- It bridges a lever slot in a rotating head and backs the two small springs that return the levers.
- Datum: the head's axis and the slot's mid-plane.
- Seat: flat, 66 mm from the axis, on both sides of a slot 24.2 mm wide. The seat is 17 mm wide along the axis and 57 mm across.
- Threads: two M4, 18 mm to each side of the mid-plane. Along the axis, threads and springs lie in the middle of the seat's 17 mm.
- Springs: 5 mm outside, 8 mm to each side of the mid-plane. Their inner ends are 50 mm from the axis, and they are 26 mm long as fitted. Each pushes outward with up to about 14 N.
- Speed: 1000 rpm. Nothing may swing beyond a radius of 90 mm.
- Quantity: 600 a year.

The springs need their outer ends 76 mm from the axis, which is 10 mm above the seat. A block 12 mm thick lets me sink two blind holes of 5.6 mm to that depth and keep 2 mm behind the springs. The holes also keep them in place.

The block is 48 mm long, to reach both threads with 6 mm beyond each screw, and 16 mm wide, so it drops into the 17 mm seat. The M4 heads are sunk 4.5 mm, which leaves nothing standing out to catch. Its corners swing at 82 mm.

Weight counts here. In 6061 the cap has about 22 g, and at 1000 rpm pulls outward with 17 N; with both springs the two screws hold about 45 N. Steel would nearly triple the cap's share for no benefit. It is milled from square bar: spring holes from one side, counterbores from the other.

The part in CadQuery (millimetres):

```python
"""Spring cap. Origin in the middle of its seating face, 66 mm from the head's axis; x along that axis, y across the slot, z outward."""

import cadquery as cq

CLEAR = {3: 3.4, 4: 4.5, 5: 5.5, 6: 6.6, 8: 9}
COUNTERBORE = {4: 8, 5: 10, 6: 11, 8: 15}
SUNK = {m: m + 0.5 for m in COUNTERBORE}  # depth of a counterbore
LEVER_OFFSET = 8
CAP_R = 66
CAP_W = 16
CAP_T = 12
CAP_SCREW = 18
SPRING_SEAT = 5.6
LEVER_SPRING_R1 = 76
SIDES = (-1, 1)


cap = (
    cq.Workplane("XY")
    .box(CAP_W, 2 * CAP_SCREW + 12, CAP_T, centered=(True, True, False))
    .faces("<Z")
    .workplane()
    .pushPoints([(0, s * LEVER_OFFSET) for s in SIDES])
    .hole(SPRING_SEAT, LEVER_SPRING_R1 - CAP_R)
    .faces(">Z")
    .workplane()
    .pushPoints([(0, s * CAP_SCREW) for s in SIDES])
    .cboreHole(CLEAR[4], COUNTERBORE[4], SUNK[4])
)

result = cap
```
